A cleaning robot drags a damp cloth behind its wheels; the owner peels it off and washes it. Datum: the robot's centre, y rearward.

- Carrier plate: x ±113 mm, from y 52 back to an arc of 152 mm radius. Its underside is 3 mm above the floor. A ramp along its front edge comes down to 1.5 mm.
- Two strips of hook tape, 170 × 20 × 1 mm, are stuck under it at y 64 and 108.
- Water drips through three holes at x −56, 0 and 56, y 77, and must spread over the cloth.
- The cloth should wipe slightly wider than the plate, and sills or rug edges must not peel it off.
- 100,000 a year, plus spares.

Between hook tape and floor there are 2 mm, so the cloth is 2 mm thick with its pile pressed down. A looped microfibre fabric suits all three jobs: it holds on the hooks without any sewn-on part, draws the water outward from the holes, and can be washed. It is cut flat on a steel-rule die.

The outline follows the plate but stands out 3 mm at the sides and rear: x ±116 and an arc of 155 mm radius. So it wipes 6 mm wider than the plate.

The front is the other way round. There the cloth starts at y 53, 1 mm behind the plate's edge, where the ramp shields it from sills and rugs. Its front corners are rounded to 6 mm, since a sharp corner is the first to lift.

CAD program (build123d, mm):

```python
"""Mop cloth."""

from build123d import *

DRAFT = 0.7
MOP_X = 113
MOP_FRONT = 52
MOP_R = 152


def rect(x0, x1, y0, y1, radius=0):
    with BuildSketch() as sketch:
        with Locations(((x0 + x1) / 2, (y0 + y1) / 2)):
            RectangleRounded(abs(x1 - x0), abs(y1 - y0), radius) if radius else Rectangle(abs(x1 - x0), abs(y1 - y0))
    return sketch.sketch


def disc(at, radius):
    with BuildSketch() as sketch:
        with Locations(at):
            Circle(radius)
    return sketch.sketch


def drafted(sketch, z0, z1, draft=DRAFT, on=Plane.XY):
    """The sketch lies at z0 and narrows by the draft on its way to z1."""
    solid = Part([s for f in sketch.faces() for s in extrude(f, abs(z1 - z0), dir=(0, 0, 1), taper=draft, mode=Mode.PRIVATE).solids()])
    return on.location * Pos(0, 0, z0) * (solid if z1 > z0 else solid.mirror(Plane.XY))


def pad(sketch, z0, z1, draft=DRAFT, on=Plane.XY):
    add(drafted(sketch, z0, z1, draft, on))


CLOTH_T = 2

with BuildPart() as cloth:
    pad(rect(-MOP_X - 3, MOP_X + 3, MOP_FRONT + 1, 200, 6) & disc((0, 0), MOP_R + 3), 0, CLOTH_T, 0)

result = cloth.part
```
